- Stands under the single leg at the far end of a roller conveyor and spreads its load to two levelling feet.
- Datum: the leg's axis at floor level. The leg is 50 mm square steel tube and ends 50 mm above the floor.
- Each foot has a 60 mm base and an M12 stud that starts 28 mm above the floor. A locknut 10.8 mm high goes on the stud below this part.
- Load: 300 N down the leg, from a 20 kg bar and the conveyor's end. Bars lie up to 45 mm to one side of the leg's axis. In the worst case one foot carries everything.
- Floor room: 500 mm across the conveyor, 100 mm along it.
- 50 a year, indoors.

Feet close to the leg would let an off-centre bar rock the conveyor, so I set them 340 mm apart, well outside the 45 mm offset. With 60 mm bases, that makes a bar of 400 x 60 mm.

Height limits the thickness. Between the foot's 28 mm and the leg's end at 50 mm there are 22 mm, and the locknut takes 10.8. An 8 mm plate leaves 3.2 mm to lower the conveyor, and gives the M12 thread more than four turns.

If one foot carries all 300 N, the lever to the leg's face is 170 - 25 = 145 mm. That is 43.5 N m on 640 mm³, or 68 MPa, comfortable for S235. The bar is laser cut with 6 mm corners, tapped, welded under the leg and powder coated with it.

CAD program (FreeCAD, mm):

```python
"""Foot bar.

The origin is the middle of the underside, on the leg's axis and 42 mm above the floor. x runs along the conveyor, y across it, z up.
"""

import FreeCAD as App
import Part
from FreeCAD import Vector

FOOT_PLATE = 60
FOOT_PLATE_T = 8
FOOT_STUD = 12
FOOT_BAR = 400  # under the far end of each conveyor
Z = Vector(0, 0, 1)
BOTH = (-1, 1)


def bore(shape, d, start, way, length):
    return shape.cut(Part.makeCylinder(d / 2, length, start, way))


def pad(size, radius):
    """A block with round upright edges that stands on the centre."""
    block = Part.makeBox(size[0], size[1], size[2], Vector(-size[0] / 2, -size[1] / 2, 0))
    upright = [e for e in block.Edges if abs(e.BoundBox.ZLength - size[2]) < 0.01]
    return block.makeFillet(radius, upright)


bar = pad((FOOT_PLATE, FOOT_BAR, FOOT_PLATE_T), 6)
for s in BOTH:
    bar = bore(bar, FOOT_STUD, Vector(0, s * (FOOT_BAR - FOOT_PLATE) / 2, 0), Z, FOOT_PLATE_T)

result = bar
Part.show(result)
```
